A toy excavator's boom is split lengthways, and this is its rear half. Sizes are from the foot's pivot and the seam.

- Turret: a cheek 8.8 mm from the seam carries a pin of 4.46 mm, 2.6 long, pointing inwards. The boom is pushed down onto it by hand and must keep its angle; boom, stick and bucket ask 16 N·mm here.
- Stick: pivots 45 mm above the foot and 15.5 mm forward. It is 11.6 mm wide, centred on the seam, with a hub of 8 mm radius. A 12.8 mm bore runs in from each face to a 3.2 mm web in the middle. It swings about 90° and is held by squeezing that web.
- Screw: 14 mm long, 6 mm thread, head 12.5 mm across, put in from this side. Its thread, in the front half, runs from 1.6 to 6.1 mm beyond the seam.
- Front half: 2.68 mm pins, 3 long, at 14 mm up and 2.6 forward, and 25 up and 4.8 forward.

We build 100,000 a year.

Squeezing the stick takes a direct path from the screw's head to the web. A tube of 9.4 mm outside and 6.5 inside runs from the outer wall through the stick's bore and ends 1.6 mm from the seam, against the web. At 100 N of clamping it sees about 100 / 36 mm² = 2.8 MPa. The head seats 8.1 mm from the seam, inside the raised rim, and the screw engages about two turns.

At the foot a 4.4 mm eye opens downwards, so the boom snaps onto the turret from above. A ring round it stands 0.32 mm proud in a 0.2 mm gap and keeps the cheek sprung. With the other half doing the same, I estimate 22 N·mm for the 16 needed.

The half is an ABS injection moulding with 1.3 mm walls, stiffened by its rim, and it parts on the seam. The core also forms the fork, which leaves 0.35 mm beside the stick. Two sockets take the front half's pins.

The part in CadQuery (millimetres):

```python
"""Boom rear."""

import math
import cadquery as cq

THIN = 1.3
DRAFT, BORE_DRAFT = 1.0, 0.8
LEAD = 0.3
PIN_D, PIN_L, SOCKET_D = 2.6, 3.0, 5.0
BIG_PIVOT_D = 4.4
PIVOT_L = 2.6
PIVOT_GAP = 0.2
PIVOT_BARB = 0.7
THROAT = 0.02  # how far each lip of an eye stands in over its hole
SQUEEZE = 0.12  # how far each cheek of a fork is sprung out by the link between them
CLEAR_D, NUT_D = 6.5, 9.4
BOOM_HALF = 8.6
BOOM_TIP = (-15.5, 45)
STICK_HALF = 5.8
STICK_ROOT_HALF = 1.6


class Round(tuple):
    """(x, z, radius) of a circle that an outline wraps."""


def about(x, z, radius):
    return Round((x, z, radius))


def unit(angle):
    """The unit vector at an angle in radians, as a complex number."""
    return complex(math.cos(angle), math.sin(angle))


def sketch(ring, level, inset=0.0):
    """The wire at y = level round corners (x, z), rounded corners (x, z, radius) and circles, listed anticlockwise, drawn in by inset."""
    at = [complex(*p[:2]) for p in ring]
    wrap = [p[2] if isinstance(p, Round) else 0 for p in ring]
    out = []
    for k in range(len(ring)):
        run, drop = at[k] - at[k - 1], wrap[k - 1] - wrap[k]
        out.append(run / abs(run) * unit(-math.acos(drop / abs(run))))
    arcs = []
    for p, centre, before, after in zip(ring, at, out, out[1:] + out[:1]):
        ratio = after / before
        turn = math.atan2(ratio.imag, ratio.real)
        if isinstance(p, Round):
            radius, turn = p[2] - inset, turn % math.tau
        else:
            radius = p[2] if len(p) > 2 else 0
            radius = radius and (max(radius - inset, 0.2) if turn > 0 else min(-radius - inset, -0.2))
            centre -= (before + after) / (1 + math.cos(turn)) * (radius + inset)
        points = [centre + radius * before * unit(0.5 * k * turn) for k in range(3)]
        arcs.append([cq.Vector(q.real, level, q.imag) for q in points])
    edges = []
    for arc, following in zip(arcs, arcs[1:] + arcs[:1]):
        if (arc[0] - arc[1]).Length > 1e-6:
            edges.append(cq.Edge.makeThreePointArc(*arc))
        if (arc[2] - following[0]).Length > 1e-6:
            edges.append(cq.Edge.makeLine(arc[2], following[0]))
    return cq.Wire.assembleEdges(edges)


def block(outline, start, end, draft=DRAFT, inset=0.0):
    """The outline at y = start, drawn to end with draft."""
    base = sketch(outline, start, inset)
    if draft:
        taper = abs(end - start) * math.tan(math.radians(draft))
        solid = cq.Solid.makeLoft([base, sketch(outline, end, inset + taper)], True)
    else:
        solid = cq.Solid.extrudeLinear(base, [], cq.Vector(0, end - start, 0))
    return cq.Workplane(obj=solid)


def spun(centre, profile):
    """A profile of (radius, y) turned about the line along y through centre."""
    return (
        cq.Workplane("XY", origin=(centre[0], 0, centre[1]))
        .polyline(profile)
        .close()
        .revolve(360, (0, 0, 0), (0, 1, 0))
    )


def rod(centre, diameter, start, end, draft=0.0):
    """A round from start to end, with draft."""
    radius = diameter / 2
    tip = radius - abs(end - start) * math.tan(math.radians(draft))
    return spun(centre, [(0, start), (radius, start), (tip, end), (0, end)])


BOOM = [about(0, 0, 7.5), (2.8, 38, 3), about(*BOOM_TIP, 8), (-13, 30.5, 3)]
BOOM_PINS = [(-2.6, 14), (-4.8, 25)]
BOOM_FORK = [(10, 33), (10, 60), (-30, 60), (-30, 31), (-10, 33)]
BOOM_SLOT = [(-14, 27), (-10.5, 27), (-10.5, 28.2), (-14, 28.2)]

face = BOOM_HALF

# Half of a link with a raised rim round its face
half = (
    block(BOOM, 0, face)
    .faces(">Y")
    .edges()
    .fillet(0.4)
    .cut(block(BOOM, face, face - 0.5, draft=0, inset=1.4))
    .cut(block(BOOM, 0, face - 0.5 - THIN, inset=THIN))
)

# The rim's arc round the cheek that holds the link's end
arc_rim = (
    rod((0, 0), 2 * 6.6 + 2.8, face - 0.6, face)
    .cut(rod((0, 0), 2 * 6.6, -9, 9))
    .intersect(block(BOOM, -9, 9, draft=0, inset=1))
)
half = half.union(arc_rim)

half = half.cut(block(BOOM_FORK, 0, STICK_HALF + 0.35)).cut(block(BOOM_SLOT, 0, 3, draft=0))

# An eye in the link's thin wall, backed along its groove
reach = BOOM[0][2]
backing = block(
    [about(0, 0, BIG_PIVOT_D / 2 + 1.4), about(0, -reach, BIG_PIVOT_D / 2 + 1.4)],
    face - 0.6,
    face - (PIVOT_L + 1.1),
).intersect(rod((0, 0), 2 * reach - 1, face, 0, draft=DRAFT))
half = half.union(backing)

# A land round the link's pivot that springs the fork's cheek out, which takes up tolerance and wear
half = half.union(rod((0, 0), 9.4, face - 0.8, face + PIVOT_GAP + SQUEEZE))

# The hole for a trunnion, and a groove that rises to a barb and narrows to less than the trunnion,
# so that the hole wraps it by more than half over its whole length
radius, tip = BIG_PIVOT_D / 2, PIVOT_GAP - PIVOT_L
funnel = [(0, radius - THROAT), (radius, radius - THROAT), (reach, radius + 0.3), (reach + 2, radius + 0.3)]
ramp = [
    (0, tip + PIVOT_BARB),
    (radius, tip + PIVOT_BARB),
    (reach, tip - 0.1),
    (reach + 2, tip - 0.1),
    (reach + 2, 0.7),
    (0, 0.7),
]
groove = (
    cq.Workplane("XZ", origin=(0, face, 0))
    .polyline([(v, -u) for u, v in funnel] + [(-v, -u) for u, v in funnel[::-1]])
    .close()
    .extrude(5, both=True)
    .intersect(
        cq.Workplane("YZ", origin=(0, face, 0))
        .polyline([(v, -u) for u, v in ramp])
        .close()
        .extrude(5, both=True)
    )
)
half = half.cut(rod((0, 0), BIG_PIVOT_D, face + 0.7, face - PIVOT_L)).cut(groove)

# Hollow posts for the pins
root = BOOM_HALF - 1.5
for centre in BOOM_PINS:
    half = half.union(rod(centre, SOCKET_D, 0, root, draft=-BORE_DRAFT))
    # A hexagon, whose flats the round pin crushes without splitting the post
    seat = (
        cq.Workplane("XZ", origin=(centre[0], 0, centre[1]))
        .polygon(6, 2 * PIN_D / math.sqrt(3))
        .extrude(-PIN_L)
    )
    bore, lead = (PIN_D - 0.2) / 2, LEAD + 0.15
    mouth = spun(centre, [(0, -0.05), (bore + lead + 0.05, -0.05), (bore, lead), (bore, 1), (0, 1)])
    core = rod(centre, PIN_D - 0.3, PIN_L, root - 0.4, draft=BORE_DRAFT)
    half = half.cut(seat).cut(mouth).cut(core)

# A tube along y from the wall, for a screw
start = face - 1
half = half.union(rod(BOOM_TIP, NUT_D, STICK_ROOT_HALF, start, draft=-BORE_DRAFT))
half = half.cut(rod(BOOM_TIP, CLEAR_D, STICK_ROOT_HALF, start + 4, draft=-BORE_DRAFT))

result = half
```
